We need the winding shaft of a small clockwork motor, 30,000 a year. Positions run along its axis from the motor's middle, in mm; the key comes from the minus side.

1. Two frame plates, inner faces at −5.6 and +5.6, each 0.5 thick, with round holes of 3.1.
2. Mainspring: strip 5.5 wide, from −5.5 to 0. Its inner end is a square wrap, 3.15 inside, that must not slip.
3. Ratchet disc: 0.15 thick, from 0.35 to 0.5, with a square hole of 3.04 whose corners are cut to 3.84 round. It turns with the shaft and must stay in place.
4. Main wheel: from 0.6 to 1.4, bore 3.9, free to turn, held on its far side.
5. Key: a loose square socket of 2.55, pushed in blind through a 5.8 hole in a wall whose outer face is at −20.5. The shaft mustn't stand out of the wall.
6. A forced key gives 0.1 N m.

Everything on this shaft either turns with it or runs free, so it alternates squares and rounds. I head it from C10C wire on four stations; nothing is turned.

The outer square is 2.4 mm across and 9 mm long, 0.15 mm loose in the socket. Under a forced key it sees 100 / (0.208 × 2.4³) = 35 MPa. It ends at −19.5, inside the wall, in a point that narrows to 1.3 mm and finds the socket.

Both ends run round, at 3.0 mm, in the plates. Between them a 3.8 mm journal carries the main wheel against a 5.0 mm collar. From −5.5 to 0.5 the journal is squared to 3.0 mm for spring and ratchet, and its rounded corners fit the ratchet's hole. Four small lugs, staked up behind the ratchet, keep it there. The journal's shoulders leave 0.1 mm of end play at each plate.

The part in OpenSCAD (millimetres):

```openscad
// Arbor. Its point finds the key's socket. Four lugs are staked up from the inner square, behind the ratchet.

$fn = 96;
eps = 0.01;

PLATE = 0.5;  // motor frame
FRAME_IN = 5.6;
END_PLAY = 0.1;
LEAD_IN = 0.2;
MAIN_X = 0.6;
MAIN_T = 0.8;
SQUARE = 2.4;
SQUARE_L = 9.0;
POINT_D = 1.3;
POINT_L = 1.5;
ARBOR_END = -19.5;
ARBOR_D = 3.0;
CORE_SQUARE = 3.0;
JOURNAL_D = 3.8;
ARBOR_COLLAR_D = 5.0;
RATCHET_T = 0.15;
STAKE_W = 1.2;
STAKE_H = 0.25;
STAKE_L = 0.3;
FRAME_OUT = FRAME_IN + PLATE;
HUB_X = FRAME_IN - END_PLAY;

PIVOT_END = FRAME_OUT + 0.3;
RATCHET_X = MAIN_X - END_PLAY;

seat = MAIN_X + MAIN_T;
back = RATCHET_X - RATCHET_T;
r = CORE_SQUARE / 2;

// The round pin, with its point at the low end and a lead-in at the other.
module pin() {
    rotate_extrude()
        polygon([
            [0, ARBOR_END],
            [POINT_D / 2, ARBOR_END],
            [ARBOR_D / 2, ARBOR_END + POINT_L],
            [ARBOR_D / 2, -HUB_X],
            [JOURNAL_D / 2, -HUB_X],
            [JOURNAL_D / 2, seat],
            [ARBOR_COLLAR_D / 2, seat],
            [ARBOR_COLLAR_D / 2, seat + 1],
            [JOURNAL_D / 2, seat + 1],
            [JOURNAL_D / 2, HUB_X],
            [ARBOR_D / 2, HUB_X],
            [ARBOR_D / 2, PIVOT_END - LEAD_IN],
            [ARBOR_D / 2 - LEAD_IN, PIVOT_END],
            [0, PIVOT_END]
        ]);
}

// Cutter that leaves a square between two heights.
module square_off(across, start, end) {
    translate([0, 0, start])
        linear_extrude(end - start)
            difference() {
                square(3 * across, center = true);
                square(across, center = true);
            }
}

// One staked lug, rooted in the inner square.
module burr() {
    rotate([90, 0, 0])
        linear_extrude(STAKE_W, center = true)
            polygon([
                [r - eps, back],
                [r + STAKE_H, back],
                [r + STAKE_H, back - STAKE_L / 2],
                [r, back - STAKE_L],
                [r - eps, back - STAKE_L]
            ]);
}

union() {
    difference() {
        pin();
        square_off(SQUARE, ARBOR_END - eps, ARBOR_END + SQUARE_L);
        square_off(CORE_SQUARE, -HUB_X - eps, RATCHET_X);
    }
    for (turn = [0 : 90 : 270])
        rotate([0, 0, turn])
            burr();
}
```
